The control box of a glass lifter needs its cover: top panel, sides and front. The operator stands before it and looks down on it.

The box's back is an upright steel plate, 320 mm wide and 110 mm high. The box may reach 135 mm forward from it. A separate floor closes the bottom.

- Panel: a gauge with a 63 mm body on the centre line, 62 mm down from the top edge; two lever valves with 22 mm necks, 95 mm to each side and 92 mm down.
- A 25 mm handlebar passes through both sides, 92 mm forward of the back and 21 mm up. The operator guides the load by it.
- Front: a slide valve sits behind it, 98 mm right of centre and 22 mm up. Its knob moves within a 48 mm gap; its two M4 screws are 68 mm apart.

200 a year.

One sheet can form panel, sides and front, with only a 3 mm gap left at each front corner. I use 2 mm DC01, laser-cut with all its holes and then bent to a 2 mm inside radius.

The panel slopes 24 degrees toward the operator. Over 135 mm it falls 60 mm, which leaves a front 50 mm high, enough for the slide valve's window.

The sides fold down from the panel and the front folds down between them. The front is 310 mm wide and so ends 1 mm short of each side bend; the bends don't run into each other.

Holes are 0.5 mm over the gauge's body and the valve necks. The handlebar's holes are 25.3 mm, close enough to weld the tube to both sides. The window is 50 x 20 mm with rounded corners, so the knob's gap is free over its whole length.

The model, in OpenSCAD:

```openscad
/* Box hood, with its panel laid flat: x to the operator's right, y up the panel toward the back, z out of its outer face.
The origin is the middle of the top edge, where that face would meet the back; the sheet itself starts 1.8 mm short of it. */

$fn = 96;
eps = 0.01;

CLEAR_4 = 4.5;  // clearance hole
BEAM_Z = 1090;
BEAM = 80;
YOKE_T = 10;
YOKE_GAP = 10;
YOKE_Z = BEAM_Z + BEAM / 2 + YOKE_GAP;
ARM_HIGH = 40;
BOX_Y = -770;
ARM_Z = YOKE_Z + YOKE_T + ARM_HIGH / 2;
ARM_TOP = ARM_Z + ARM_HIGH / 2;
BOX_WIDE = 320;
BOX_DEEP = 135;
BOX_HIGH = 110;
BOX_SLOPE = 24;
BOX_T = 2;
BOX_R = 2;
BOX_BACK_T = 6;
BOX_RELIEF = 1;
PANEL = BOX_DEEP / cos(BOX_SLOPE);
BOX_LOW = ARM_TOP - BOX_HIGH;
BOX_FRONT = BOX_Y - BOX_BACK_T - BOX_DEEP;
GAUGE_DOWN = 62;
GAUGE_D = 63;
LEVER_X = 95;
LEVER_DOWN = 92;
LEVER_NECK = 22;
BAR_D = 25;
BAR_Y = -868;
BAR_Z = 1101;
SLIDE_X = 98;
SLIDE_Z = 1102;
SLIDE_GAP = 48;
SLIDE_SCREWS = 68;
WINDOW_HIGH = 20;
SIDES = [-1, 1];

function heading(a, b) = atan2(b.y - a.y, b.x - a.x);
function left(h) = [-sin(h), cos(h)];

// A line with its corners rounded to a radius, then moved to its left by shift.
function beside(line, radius, shift) = [
    for (i = [0 : len(line) - 1])
        if (i == 0)
            line[0] + shift * left(heading(line[0], line[1]))
        else if (i == len(line) - 1)
            line[i] + shift * left(heading(line[i - 1], line[i]))
        else
            let (
                h = heading(line[i - 1], line[i]),
                turn = (heading(line[i], line[i + 1]) - h + 540) % 360 - 180,
                r = sign(turn) * radius,
                middle = line[i] - radius * tan(abs(turn) / 2) * [cos(h), sin(h)] + r * left(h),
                steps = ceil($fn / 4)
            )
            for (k = [0 : steps]) middle + (shift - r) * left(h + turn * k / steps)
];

// The section of bent sheet, from the corners of its middle line.
module folded(line, thickness, radius) {
    one = beside(line, radius + thickness / 2, thickness / 2);
    other = beside(line, radius + thickness / 2, -thickness / 2);
    polygon(concat(one, [for (i = [len(other) - 1 : -1 : 0]) other[i]]));
}

// A point of the upright lifter's side view (y toward the box's back, z up), in the flat panel's frame.
function on_panel(y, z) =
    let (a = y - BOX_Y + BOX_BACK_T, b = z - ARM_TOP)
    [a * cos(BOX_SLOPE) + b * sin(BOX_SLOPE), b * cos(BOX_SLOPE) - a * sin(BOX_SLOPE)];

FOLD = BOX_R + BOX_T;
PANEL_BACK = -FOLD * tan(BOX_SLOPE);
PANEL_FRONT = -PANEL + FOLD * tan((90 - BOX_SLOPE) / 2);  // where the front bend starts
HOOD_SIDE = [
    [PANEL_BACK, -FOLD],
    [PANEL_BACK, 0],
    [PANEL_FRONT + BOX_RELIEF, 0],
    [PANEL_FRONT + BOX_RELIEF, -FOLD],
    on_panel(BOX_FRONT, ARM_TOP - BOX_DEEP * tan(BOX_SLOPE) - 2 * FOLD),
    on_panel(BOX_FRONT, BOX_LOW),
    on_panel(BOX_Y - BOX_BACK_T, BOX_LOW)
];
HOOD_FRONT = BOX_WIDE - 2 * FOLD - 2 * BOX_RELIEF;
PANEL_HOLES = [
    [0, -GAUGE_DOWN, GAUGE_D + 0.5],
    for (s = SIDES) [s * LEVER_X, -LEVER_DOWN, LEVER_NECK + 0.5]
];

side = (BOX_WIDE - BOX_T) / 2;
mid = -BOX_T / 2;
knee = -PANEL - mid * tan((90 - BOX_SLOPE) / 2);

// The panel and its two sides.
module hood() {
    intersection() {
        rotate([90, 0, 0])
            linear_extrude(4 * PANEL, center = true)
                folded([[-side, -2 * BOX_HIGH], [-side, mid], [side, mid], [side, -2 * BOX_HIGH]], BOX_T, BOX_R);
        rotate([90, 0, 90])
            linear_extrude(2 * BOX_WIDE, center = true)
                polygon(HOOD_SIDE);
    }
}

// The front, bent down from the panel.
module front() {
    rotate([90, 0, 90])
        linear_extrude(HOOD_FRONT, center = true)
            folded([[-PANEL / 2, mid], [knee, mid], on_panel(BOX_FRONT - mid, BOX_LOW)], BOX_T, BOX_R);
}

// The slide's window and its screw holes.
module slide_holes() {
    offset(r = 4)
        square([SLIDE_GAP + 2 - 8, WINDOW_HIGH - 8], center = true);
    for (s = SIDES)
        translate([s * SLIDE_SCREWS / 2, 0])
            circle(d = CLEAR_4);
}

difference() {
    union() {
        hood();
        front();
    }

    for (h = PANEL_HOLES)
        translate([h.x, h.y, -BOX_T - eps])
            cylinder(d = h.z, h = BOX_T + 2 * eps);

    translate(concat([-BOX_WIDE / 2 - eps], on_panel(BAR_Y, BAR_Z)))
        rotate([0, 90, 0])
            cylinder(d = BAR_D + 0.3, h = BOX_WIDE + 2 * eps);

    translate(concat([SLIDE_X], on_panel(BOX_FRONT, SLIDE_Z)))
        rotate([-90 - BOX_SLOPE, 0, 0])
            translate([0, 0, -eps])
                linear_extrude(BOX_T + 2 * eps)
                    slide_holes();
}
```
